Current leaves each pole of an 80 A breaker through a fixed conductor that holds one contact and joins the overload heater outside the pole's casing. From the contact arm's pivot (x to load, z up), the 7 x 5 x 1.5 mm contact is centred at x = 18 with its face at z = 5, looking down at an arm that carries current toward +x; the heater, 12 mm wide, lies on the conductor at z = 17.44, with an M4 joint at x = 39.5 whose nut has a 5.4 mm shank. On a 50 kA fault the conductor's own current should drive the arm away; the arm's rotor, 26.2 mm in diameter, turns about the pivot, the casing ends at x = 34.5 and allows 12.2 mm of width, the heater bends down from x = 45.9, and 300,000 are wanted each year.

The strap must do more than connect: its current has to run against the arm's. From the contact it therefore heads back toward the pivot, turns up at x = 11.3, where its bend clears the rotor by 0.6 mm, and returns above itself to the heater. The two legs lie 8.66 mm apart between centres. In the lower leg the current runs opposite to the arm's, which repels the arm.

Copper ETP strip, 12 x 2.28 mm, has 27.4 mm2 and carries 80 A at 2.9 A/mm2. A progressive die pierces, bends and cuts it. The bends have a 2 mm inside radius, a little under the strip's thickness, which copper accepts.

The lower leg's face is at z = 6.5, so a 1.5 mm contact ends at z = 5. The upper leg's top is at 17.44, under the heater. A 5.4 mm hole takes the nut. It leaves 15 mm2 of strap there, which carries nearly all the current at 5.3 A/mm2, since the heater over it is manganin, with some 25 times copper's resistivity. Over the hole's 5.4 mm that costs only about 0.04 W. The strap ends 6 mm past the hole's centre, just short of the heater's bend.

The part in CadQuery (millimetres):

```python
"""Load strap."""

import cadquery as cq

THICK = 2.28
AXLE = (-13.5, 24.5)  # the arm's pivot, (x, z) from the middle of the breaker's back, as is LAP_X; the strap is drawn from the pivot
TIP_T = 1.5
ARM_Z = 5
STRAP_W, STRAP_R, STRAP_FACE, STRAP_END, FOLD_X, RETURN_Z = 12, 2, ARM_Z + TIP_T, 27, 11.3, 16.3
HALF_T = THICK / 2
LEG_Z = STRAP_FACE + HALF_T
LOAD_END = 45.5
LAP_X = 26
CLINCH_D = 5.4

# The edge view of the strip, with sharp folds
OUTLINE = [
    (STRAP_END, LEG_Z - HALF_T),
    (FOLD_X - HALF_T, LEG_Z - HALF_T),
    (FOLD_X - HALF_T, RETURN_Z + HALF_T),
    (LOAD_END, RETURN_Z + HALF_T),
    (LOAD_END, RETURN_Z - HALF_T),
    (FOLD_X + HALF_T, RETURN_Z - HALF_T),
    (FOLD_X + HALF_T, LEG_Z + HALF_T),
    (STRAP_END, LEG_Z + HALF_T),
]

strap = cq.Workplane("XZ").polyline(OUTLINE).close().extrude(STRAP_W / 2, both=True)

# Outside, then inside of the two bends
strap = strap.edges("|Y and <X").fillet(STRAP_R + THICK)
strap = (
    strap.edges("|Y")
    .filter(lambda e: abs(e.Center().x - (FOLD_X + HALF_T)) < 0.01)
    .fillet(STRAP_R)
)

# Clinch hole through the return
strap = strap.faces(">Z").workplane(origin=(LAP_X - AXLE[0], 0, 0)).hole(CLINCH_D)

result = strap
```
